Two units ride on the moving head of a sheet loader and need a place to sit.

- Vacuum manifold: foot 70 x 150 mm, 2.4 kg. Junction box: foot 120 x 150 mm, 1.1 kg.
- Each has two holes, 130 mm apart along its 150 mm side. M6 screws stand 6 mm out below the foot.
- A cable joins the two units between their facing sides.
- Support: two parallel tubes with level tops, 60 mm wide, centred 140 mm each side of the head's middle line
- Along the tubes, the space from 330 to 560 mm from the head's centre is free.
- The head starts and stops at up to 4 m/s².
- Screws are reached from above only.
- One per machine, 60 machines a year

A flat plate bridging the two tubes is enough for 3.5 kg. It is 340 mm long, so it covers both tubes to their outer sides, and 160 mm wide, which leaves 5 mm around the 150 mm feet.

Since nobody can hold a nut underneath, the four holes are tapped M6. The screws stand 6 mm out of the feet, and 6 mm plate gives them one diameter of thread.

The manifold's holes lie 60 mm to one side of the middle and the junction box's 85 mm to the other. That leaves 50 mm between the feet for the cable.

The plate is laser cut from S235 with 10 mm corners, so hoses don't chafe on points. It is welded to the tubes, tapped and painted with the head.

The model, in FreeCAD:

```python
"""Valve shelf. x is measured from the head's middle line, y along the tubes from the shelf's own middle, which lies 480 from the head's centre."""

import FreeCAD as App
import Part
from FreeCAD import Vector

LAND = 10
DECK_SHELF = (340, 160)
SHELF_SHEET = 6
EJECTOR_X, JUNCTION_X, UNIT_BOLTS = -60, 85, 130
BOTH = (-1, 1)


def holes(piece, spots, d, t):
    """Round holes through a plate of thickness t."""
    return piece.cut([Part.makeCylinder(d / 2, t + 2, Vector(x, y, -t / 2 - 1)) for x, y in spots])


def plate(length, width, t, corner=0, drilled=()):
    """A rectangular plate about its middle; drilled: pairs of places and a diameter."""
    piece = Part.makeBox(length, width, t, Vector(-length / 2, -width / 2, -t / 2))
    if corner:
        uprights = [e for e in piece.Edges if e.BoundBox.ZLength > t / 2]
        piece = piece.makeFillet(corner, uprights)
    for spots, d in drilled:
        piece = holes(piece, spots, d, t)
    return piece


spots = [(x, j * UNIT_BOLTS / 2) for x in (EJECTOR_X, JUNCTION_X) for j in BOTH]

result = plate(*DECK_SHELF, SHELF_SHEET, LAND, [(spots, 6)])
Part.show(result)
```
